The upright of a bench robot, 674 mm tall, guides a carriage that tips it forward with about 135 N m and loads its ball screw with 700 N. Take x from the centre, y backward from the rails' seats, z from the foot.

- Foot: M8 at x ±39 and ±68.5, y 8 and 46; 6 mm dowels at x ±78.5, y -42.
- Rails: 20 mm wide, at x ±42, M5 every 60 mm from z 63.
- Screw supports, 60 mm wide, against y 46: M6 from behind at x ±22, z 44 and 472, and x ±13, z 537.
- Limit switches: M3 at x 14, z 114 and 402; 8 mm holes for their leads at x 14, z 128 and 388.
- Side covers, 1.5 mm sheet: outer face x ±82, front edge y -32.5; M4 at x ±36, y 79.5, z 25, 285, 545. Cap: likewise, z 610.
- Top plate: M5 at x ±39, y 8.
- Carriage: 143 mm wide behind y -57, and wider in front of it; it must run past the upright freely.

Grease access is needed at z 250 to 270, coupling access at x 10, z 505 and 528, and plug access above z 555. Yearly need: 150.

One constant section, long and hollow, suits extrusion in 6063; a die pays at 150 a year where milling such chambers would not. An open channel alone would twist, so a closed chamber, with walls of 4 to 5 mm between its corners, runs up each side of the screw's channel.

The chambers' corners are left solid. They take the M8 and M5 end screws, and the front inner ones give the rails' M5 screws 15 mm of thread. The channel's floor is 8 mm thick.

Rail seats and support seats carry milling stock and are cut in one set-up, which keeps screw and rails parallel. Each rail has a 3 mm shoulder at its outer edge. The supports sit in a seat 60.1 mm wide, with 0.1 mm of room, so they can all be pushed to one side.

Grooves 1.8 mm wide take the covers' front edges, and two 8 mm ribs carry their screws. The ribs are cut back above z 620. Windows through the floor give access to nipples and motor plugs, and 8 mm holes to the coupling's screws.

CAD program (build123d, mm):

```python
"""Spine."""

import math
from dataclasses import dataclass
from functools import cache
from build123d import *

CUT = Mode.SUBTRACT
UP = (0, 0, 1)
DOWN = (0, 0, -1)
RIGHT = (1, 0, 0)
FRONT = (0, -1, 0)
BACK = (0, 1, 0)
SIDES = (-1, 1)
DOWEL_SLIP = 0.02
FOOT_H = 144
CARRIAGE_Z = 433
LIFT_DOWN = 225
LIFT_UP = 75
LIMIT_AHEAD = 12
DECK_T = 14
COLUMN_H = 674
POST_IN, POST_OUT, POST_FRONT, POST_BACK = 72.5, 84.5, -55, -29
CHANNEL_X, FLOOR_Y, SPINE_X, SPINE_BACK, SPINE_WALL = 31, 46, 76.5, 54, 4
RIB_X, RIB_W, RIB_Y, RIB_TOP, RIB_STUMP = 36, 8, 79.5, 620, 56
SPINE_BOSSES = [(s * x, y) for s in SIDES for x in (39, 68.5) for y in (8, 46)]
DOWELS, DOWEL_D, DOWEL_L = [(s * 78.5, -42) for s in SIDES], 6, 20
SHELL_X = 82
SHELL_T = 1.5
TIE_T = 3
RAIL_X, RAIL_Z, RAIL_L, RAIL_SHOULDER = 42, 33, 480, 3
SUPPORT_X = 30
SUPPORT_SEAT = 4
SUPPORT_ROOM = 0.1  # across the width; all three are pushed against the right shoulder as they are screwed down
LOWER_Z, LOWER_H, UPPER_Z, UPPER_H, MOUNT_Z, MOUNT_H = 34, 20, 459, 26, 531, 16
COUPLING_Z, COUPLING_L = 499, 35
KEY_HOLE_D, KEY_HOLES = 8, [(10, FLOOR_Y, COUPLING_Z + z) for z in (6, COUPLING_L - 6)]  # reach the coupling's screws from behind
SWITCH_T = 7.4
SWITCH_TAIL = 5
SWITCH_SPOT = 14
LIMIT_X = 14
LIMIT_WAY_D = 8
GREASE_WINDOW = (-23, 23, 250, 270, 9)  # behind the shells; the lift brings each of the five nipples to it
PLUG_WINDOW = (-23, 23, MOUNT_Z + MOUNT_H + 8, COLUMN_H + 20, 9)  # for the lift motor's plugs


@dataclass(frozen=True)
class Guide:
    """A profile rail and its block."""
    rail_w: float
    rail_h: float
    pitch: float
    screw: float
    grip: float
    block_w: float
    block_l: float
    height: float
    gap: float
    across: float
    along: float
    tapped: float


RAIL_20 = Guide(20, 15.5, 60, 5, 7, 42, 69, 28, 6, 32, 32, 7)
HOUSING_Z = 24
HOUSING_W = 40
LIMIT_Z = (CARRIAGE_Z - FOOT_H + HOUSING_Z - LIFT_DOWN + LIMIT_AHEAD + SWITCH_SPOT, CARRIAGE_Z - FOOT_H + HOUSING_Z + HOUSING_W + LIFT_UP - LIMIT_AHEAD - SWITCH_SPOT)
LIMIT_WAYS = [(LIMIT_X, FLOOR_Y, z - s * (SWITCH_TAIL + 9)) for z, s in zip(LIMIT_Z, SIDES)]  # for the switches' leads
METRIC = {2: (0.4, 2.4, 4.4, 3.8, 1.5), 2.5: (0.45, 2.9, 5, 4.5, 2), 3: (0.5, 3.4, 6.5, 5.5, 2.5), 4: (0.7, 4.5, 8, 7, 3), 5: (0.8, 5.5, 10, 8.5, 4), 6: (1, 6.6, 11, 10, 5), 8: (1.25, 9, 15, 13, 6)}
CAP, BUTTON, SUNK, GRUB, HEX = "ISO4762", "ISO7380", "ISO10642", "ISO4026", "ISO4017"
HEXAGONS = {4: (7, 2.8, 2), 5: (8, 3.5, 2.5)}  # across flats, a bolt's head, a thin nut


def box(x0, x1, y0, y1, z0, z1, mode=Mode.ADD):
    with Locations(((x0 + x1) / 2, (y0 + y1) / 2, (z0 + z1) / 2)):
        Box(abs(x1 - x0), abs(y1 - y0), abs(z1 - z0), mode=mode)


def facing(points, way):
    return [Plane(origin=p, z_dir=way).location for p in points]


def rounds(points, way, d, length, mode=Mode.ADD):
    """Cylinders that start at the points and run that way."""
    with Locations(*facing(points, way)):
        Cylinder(d / 2, length, align=(Align.CENTER, Align.CENTER, Align.MIN), mode=mode)


def holes(points, way, d, depth):
    rounds(points, way, d, depth, CUT)


def cones(points, way, d0, d1, length, mode=CUT):
    with Locations(*facing(points, way)):
        Cone(d0 / 2, d1 / 2, length, align=(Align.CENTER, Align.CENTER, Align.MIN), mode=mode)


def outline(corners):
    """A face through corners (x, y) or (x, y, radius)."""
    points, ends, edges = [Vector(c[0], c[1]) for c in corners], [], []
    for k, p in enumerate(points):
        r = corners[k][2] if len(corners[k]) > 2 else 0
        a, b = (points[k - 1] - p).normalized(), (points[(k + 1) % len(points)] - p).normalized()
        half = math.acos(max(-1, min(1, a.dot(b)))) / 2
        ends.append((p + a * (r / math.tan(half)), p + (a + b).normalized() * (r / math.sin(half) - r), p + b * (r / math.tan(half))) if r else (p,))
    for last, this in zip(ends[-1:] + ends, ends):
        if (this[0] - last[-1]).length > 1e-6:
            edges.append(Edge.make_line(last[-1], this[0]))
        if len(this) == 3:
            edges.append(Edge.make_three_point_arc(*this))
    return Face(Wire(edges))


def both(half):
    """The corners of a right half, and their mirror images."""
    return [*half, *((-c[0], *c[1:]) for c in reversed(half))]


def oblong(x0, x1, y0, y1, r=0):
    return [(x0, y0, r), (x1, y0, r), (x1, y1, r), (x0, y1, r)]


def prism(corners, axis, start, end, mode=Mode.ADD):
    """An outline in (x, y), (y, z) or (x, z), drawn out along z, x or y."""
    plane, way = {"z": (Plane.XY, UP), "x": (Plane.YZ, RIGHT), "y": (Plane.XZ, BACK)}[axis]
    extrude(Pos(Vector(way) * min(start, end)) * (plane * outline(corners)), abs(end - start), dir=way, mode=mode)


def spin(corners, mode=Mode.ADD):
    """An outline in (radius, z), revolved about z."""
    revolve(Plane.XZ * outline(corners), Axis.Z, mode=mode)


def ring(count, pcd, z, start=0, x=0, y=0):
    return [(x + pcd / 2 * math.cos(a), y + pcd / 2 * math.sin(a), z) for a in (math.radians(start + 360 * k / count) for k in range(count))]


@dataclass(frozen=True)
class Screws:
    """One pattern of screws. Its points lie on the joint face, the heads lie that way from it, and grip is the clamped length."""
    standard: str
    d: float
    length: float
    grip: float
    way: tuple
    points: list

    @property
    def article(self):
        return f"{self.standard} M{self.d}x{self.length}"

    @property
    def inward(self):
        return tuple(-v for v in self.way)

    @property
    def depth(self):
        return math.ceil(2 * (self.length - self.grip + 1.5 * METRIC[self.d][0])) / 2

    def at(self, height, frame=Pos()):
        return [tuple((frame * Pos(Vector(p) + Vector(self.way) * height)).position) for p in self.points]

    def tap(self, through=None, frame=Pos()):
        pitch = METRIC[self.d][0]
        holes(self.at(0, frame), self.inward, self.d, through or self.depth)
        if not through:
            holes(self.at(0, frame), self.inward, self.d - pitch, self.depth + 2 * pitch)

    def clear(self, sunk=0, frame=Pos()):
        hole, counterbore = METRIC[self.d][1:3]
        holes(self.at(0, frame), self.way, hole, self.grip)
        if self.standard == SUNK:
            cones(self.at(self.grip, frame), self.inward, 2.24 * self.d, hole, (2.24 * self.d - hole) / 2)
        if sunk:
            holes(self.at(self.grip, frame), self.way, counterbore, sunk)

    def threads(self, depth=None, frame=Pos()):
        return [thread(False, self.d, METRIC[self.d][0], a, b) for a, b in zip(self.at(0, frame), self.at(-(depth or self.depth), frame))]

    def copies(self, frame=Pos()):
        return [frame * place * make_screw(self.standard, self.d, self.length) for place in facing(self.at(self.grip), self.way)]


def thread(male, d, pitch, start, end):
    return {"male": male, "d": d, "pitch": pitch, "from": list(start), "to": list(end)}


def rail_holes(guide, length):
    return [guide.pitch * (k + 0.5) for k in range(round(length / guide.pitch))]


SPINE_SCREWS = Screws(CAP, 8, 30, DECK_T - 2, DOWN, [(x, y, 0) for x, y in SPINE_BOSSES])
TIE_ROOT_SCREWS = Screws(CAP, 5, 12, TIE_T, UP, [(s * 39, 8, COLUMN_H) for s in SIDES])
RAIL_SCREWS = Screws(CAP, 5, 16, RAIL_20.grip, FRONT, [(s * RAIL_X, 0, RAIL_Z + z) for s in SIDES for z in rail_holes(RAIL_20, RAIL_L)])
LIMIT_SCREWS = Screws(SUNK, 3, 12, SWITCH_T, FRONT, [(LIMIT_X, FLOOR_Y, z) for z in LIMIT_Z])
LOWER_SCREWS, UPPER_SCREWS, MOUNT_SCREWS = (Screws(CAP, 6, 20, SPINE_BACK - FLOOR_Y, BACK, [(s * x, FLOOR_Y, z) for s in SIDES])
                                            for x, z in ((22, LOWER_Z + LOWER_H / 2), (22, UPPER_Z + UPPER_H / 2), (13, MOUNT_Z + 6)))
SHELL_SCREWS = Screws(BUTTON, 4, 8, SHELL_T, BACK, [(s * RIB_X, RIB_Y, z) for s in SIDES for z in (25, 285, 545)])
CAP_SCREWS = Screws(BUTTON, 4, 10, 3, BACK, [(s * RIB_X, RIB_Y, 610) for s in SIDES])


def spine_section(stock=0):
    """Outline and chambers of the extrusion, with stock on the seats of the rails and the supports."""
    shoulder, support = RAIL_X + RAIL_20.rail_w / 2, SUPPORT_X + SUPPORT_ROOM / 2 - stock
    groove = (SHELL_X - SHELL_T - 0.2, SHELL_X + 0.1)
    half = [(support, FLOOR_Y - stock, stock), (support, FLOOR_Y - SUPPORT_SEAT), (CHANNEL_X, FLOOR_Y - SUPPORT_SEAT), (CHANNEL_X, -stock, stock),
            (shoulder - stock, -stock), (shoulder - stock, -RAIL_SHOULDER), (shoulder + 4, -RAIL_SHOULDER, 0.5),
            (shoulder + 4, 0, 0.5), (POST_IN, 0, 0.4), (POST_IN, POST_FRONT, 1.5), (POST_OUT, POST_FRONT, 9), (POST_OUT, POST_BACK, 0.8), (groove[1], POST_BACK, 0.4),
            (groove[1], POST_BACK - 4, 0.5), (groove[0], POST_BACK - 4, 0.5), (groove[0], POST_BACK, 0.5), (SPINE_X, POST_BACK, 2),
            (SPINE_X, SPINE_BACK, 3), (RIB_X + RIB_W / 2, SPINE_BACK, 2), (RIB_X + RIB_W / 2, RIB_Y, 0.5), (RIB_X - RIB_W / 2, RIB_Y, 0.5), (RIB_X - RIB_W / 2, SPINE_BACK, 2)]
    x0, x1, x2, x3, y0, y1, y2, y3 = CHANNEL_X + SPINE_WALL, 46, 61.5, SPINE_X - SPINE_WALL, 5, 15, 39, SPINE_BACK - SPINE_WALL
    chamber = [(x0, y1, 2), (x1, y1, 5), (x1, y0, 2), (x2, y0, 2), (x2, y1, 5), (x3, y1, 2), (x3, y2, 2), (x2, y2, 5), (x2, y3, 2), (x1, y3, 2), (x1, y2, 5), (x0, y2, 2)]
    return both(half), [[(s * x, y, r) for x, y, r in chamber] for s in SIDES]


def hexagon(flats):
    return [p[:2] for p in ring(6, flats / math.cos(math.pi / 6), 0)]


@cache
def make_screw(standard, d, length):
    head, key = METRIC[d][3:]
    r, tip = d / 2, 0.12 * d
    crown, top = {CAP: ([(r, 0), (head / 2, 0), (head / 2, 0.9 * d), (0.45 * head, d)], d),
                  BUTTON: ([(r, 0), (0.95 * d, 0), (0.95 * d, 0.08 * d), (0.86 * d, 0.22 * d), (0.66 * d, 0.42 * d), (0.42 * d, 0.55 * d)], 0.55 * d),
                  SUNK: ([(r, -0.62 * d), (1.12 * d, 0)], 0), GRUB: ([(r, 0)], 0), HEX: ([(r, 0)], 0)}[standard]
    with BuildPart() as screw:
        spin([(0, -length), (r - tip, -length), (r, tip - length), *crown, (0, top)])
        if standard == HEX:
            prism(hexagon(HEXAGONS[d][0]), "z", 0, HEXAGONS[d][1])
        else:
            prism(hexagon(key if standard == CAP else 0.6 * d if standard != GRUB else r), "z", top - 0.45 * d, top, CUT)
    return screw.part


outside, chambers = spine_section()
with BuildPart() as spine:
    prism(outside, "z", 0, COLUMN_H)
    for chamber in chambers:
        prism(chamber, "z", 0, COLUMN_H, CUT)
    box(-50, 50, RIB_STUMP, RIB_Y, RIB_TOP, COLUMN_H, CUT)
    for window in (PLUG_WINDOW, GREASE_WINDOW):
        prism(oblong(*window), "y", FLOOR_Y, SPINE_BACK, CUT)
    RAIL_SCREWS.tap(through=15.5)
    LIMIT_SCREWS.tap(through=SPINE_BACK - FLOOR_Y)
    holes(LIMIT_WAYS, BACK, LIMIT_WAY_D, SPINE_BACK - FLOOR_Y)
    holes(KEY_HOLES, BACK, KEY_HOLE_D, SPINE_BACK - FLOOR_Y)
    for screws in (SPINE_SCREWS, TIE_ROOT_SCREWS, SHELL_SCREWS, CAP_SCREWS):
        screws.tap()
    for screws in (LOWER_SCREWS, UPPER_SCREWS, MOUNT_SCREWS):
        screws.clear()
    holes([(x, y, 0) for x, y in DOWELS], UP, DOWEL_D + DOWEL_SLIP, DOWEL_L / 2 + 2)
    cones([(x, y, DOWEL_L / 2 + 2) for x, y in DOWELS], UP, DOWEL_D, 0, 0.3 * DOWEL_D)

result = spine.part
```
